Each spinning mop pad of our floor robot has a washable cloth, and this is the layer that holds the cloth's pile to the driven disc. There are two in a robot, so 400,000 a year.

Sizes are in mm from the pad's axis and the floor. The pile is a ring with a bore of 22 radius, a ground cloth out to about 66 and a loose fringe to 69. It is sewn on from below, and its back lies 3.5 up. The disc is 62 in radius and has a hub of 18.5 radius that passes down through the cloth. A ring of hook tape on the disc, from 29.7 to 59 in radius, faces down at 4.5. Inside the tape, twelve drains through the disc, from 23.7 to 27.9 in radius, let the mop's water down onto the cloth. The neighbouring pad turns on an axis 132 away.

The drive gives 0.45 N m at peak. The owner pulls the cloth off by hand and washes it.

The layer must grip the hooks, carry the pile, let the water through to it and survive washing, so it is an open looped fabric with no watertight coating, 1 thick, which fills the space between pile and tape. A flat ring is a job for a steel-rule die.

The hole has a radius of 18.8. That leaves 0.3 round the hub, so the hub centres the cloth as the owner presses it on.

The outer radius is 64. It passes the disc by 2 and supports the pile out to near its rim, yet two neighbouring backings stay 132 - 2 × 64 = 4 apart, and only the soft fringes meet.

The hooks have 82 cm² to hold on, at a mean radius of 46. The peak torque shears them with 450 N mm / (46 mm × 8,200 mm²), about 1.2 kPa.

The model, in CadQuery:

```python
"""Pad backing, drawn up from its underside, which lies 3.5 over the floor."""

import cadquery as cq

PAD_R = 69
PAD_HUB_R = 18.5
BACKING = 1

result = (
    cq.Workplane("XY")
    .circle(PAD_R - 5)
    .circle(PAD_HUB_R + 0.3)
    .extrude(BACKING)
)
```
